We need a threaded anchor for a granite slab, 48 a year. Each one takes a stainless M16 screw that holds down a stone riser. The riser stands on the slab's lapped face, so nothing may stand proud of it.

Datum is that face. The screw reaches 32 mm below it and is tightened to a pull of 30 kN. The slab is 275 mm thick, and we can drill it for you up to 40 mm across and 60 mm deep at these places. The room is a cleanroom, and the stone is wiped with isopropyl alcohol. Whatever holds the anchor in the stone must not get into the thread.

Granite can't hold a fine thread, so the anchor is a metal plug bonded in with epoxy. It is turned from 316 bar in one chucking, and it won't rust in the stone. The screw is stainless too, and the two can gall and seize, so put anti-seize paste on the screw's thread before it is tightened, of a cleanroom grade without metal powder.

The plug is 32 mm across and 50 mm long. Without the grooves and the end chamfer, 43 mm of its length bonds: 30,000 / (π x 32 x 43) = 6.9 MPa of shear in the epoxy, to be proved by a pull test. Two grooves, 3 mm wide and 1 mm deep, at 20 and 35 mm below the plug's top let the epoxy key in, so the plug doesn't depend on adhesion alone.

The thread is 35 mm deep for the screw's 32. The core drill runs on to 39 mm plus its point, which leaves nearly 7 mm of closed bottom. No epoxy can rise into the thread from below. Some will well up round the plug, so tape over the thread's mouth until the epoxy has set, and wipe off what reaches the lapped face while it is wet, or it will stand proud under the riser. A 1 mm chamfer leads the plug into its hole.

The plug's top lies 0.3 mm below the lapped face. Level with the face, it would have nothing in hand: in a hole 50 mm deep, any epoxy under the plug would lift it proud, and the riser would rock on it. So drill the holes 32.2 mm across and 51 mm deep, which leaves 0.7 mm for epoxy under the plug, and bond each plug 0.3 mm below the face. The screw still has 31.7 mm of thread, and the bond keeps its 43 mm. A plug that sinks to the bottom of its hole does no harm: it lies 1 mm below the face, and the screw has 31 mm of thread.

The model, in OpenSCAD:

```openscad
// Insert M16.

$fn = 96;

eps = 0.01;

thread = 16;
pitch = 2;

// diameter, length, depth of thread
d = 32;
length = 50;
depth = 35;

// grooves for the epoxy, at shares of the length
INSERT_KEYS = [0.4, 0.7];
INSERT_KEY_W = 3;
INSERT_KEY_T = 1;

POINT = 0.5 / tan(59);  // a 118 degree drill's point, in diameters
LEAD_IN = 1;            // chamfer of turned ends
SUNK = 0.3;             // from the lapped face, z = 0, down to the plug's top

core = ceil(10 * (thread - pitch)) / 10;  // the tapping drill
run_on = depth + ceil(2 * pitch);

module bore(d, depth) {
    translate([0, 0, -depth])
        cylinder(d = d, h = depth + eps);
}

// A blind hole that ends in the drill's point.
module drill(d, depth) {
    rotate_extrude()
        polygon([[0, eps], [0, -depth - POINT * d], [d / 2, -depth], [d / 2, eps]]);
}

module body() {
    rotate_extrude()
        polygon([
            [0, -length],
            [d / 2 - LEAD_IN, -length],
            [d / 2, -length + LEAD_IN],
            [d / 2, 0],
            [0, 0]
        ]);
}

translate([0, 0, -SUNK])
    difference() {
        body();
        for (share = INSERT_KEYS)
            rotate_extrude()
                translate([d / 2, -round(share * length)])
                    square([2 * INSERT_KEY_T, INSERT_KEY_W], center = true);
        bore(thread, depth);
        drill(core, run_on);
    }
```
